Between a shaker's 3 mm tray and the 6 mm plate that swings it, a part is needed to hold the two apart and keep drips from the plate's openings. From the table's centre, M4 x 14 countersunk screws pass down through all three at (±80, ±75) and must not come out below the plate, which measures 200 x 166 mm. The tray's M3 screws stick out 2.8 mm beneath it at (±22, ±42), (±22, ±90), (±45, 0) and (±93, 0); the plate has 18 mm openings at (0, 54) and (±58, −54), where screws must stay reachable with the tray off, and, for a pin that holds each screw's shaft while the screw is turned, 4 mm holes at (0, 35.75) and (±58, −72.25). It moves at 13.7 m/s², so mass counts; 3,000 a year.

The screws fix the thickness. An M4 x 14 passes 3 mm of tray and 6 mm of plate, so 5 mm of spacer brings its end flush with the plate's underside. It also leaves 2.2 mm under the tray's M3 screws.

A closed frame keeps drips out from every side. I cut it by laser from 5052 sheet, 170 x 162 mm outside with a 140 x 132 mm window, so it is 15 mm wide. The M3 screws fall either inside the window or outside the frame. The two rear 4 mm holes lie under the frame itself, so it must be lifted off before the pin can hold those two shafts; with the tray off, nothing else fastens it.

The window's 12 mm corners are concentric with the plate's rear openings and stay 3 mm clear of them.

The frame weighs about 120 g, against 370 g for a solid sheet. That saves 0.25 kg x 13.7 = 3.4 N of swinging force. The 4.8 mm screw holes leave the M4 screws some play.

The part in CadQuery (millimetres):

```python
"""Spacer."""

import cadquery as cq


def both_sides(*points):
    return [(side * x, y) for x, y in points for side in (-1, 1)]


SPACER, SPACER_T, SPACER_WINDOW = (170, 162), 5, (140, 132)
TRAY_SCREWS = both_sides((80, -75), (80, 75))

window = (
    cq.Workplane("XY")
    .rect(*SPACER_WINDOW)
    .extrude(SPACER_T)
    .edges("|Z")
    .fillet(12)
)

result = (
    cq.Workplane("XY")
    .rect(*SPACER)
    .extrude(SPACER_T)
    .edges("|Z")
    .chamfer(2)
    .cut(window)
    .pushPoints(TRAY_SCREWS)
    .circle(2.4)
    .cutThruAll()
)
```
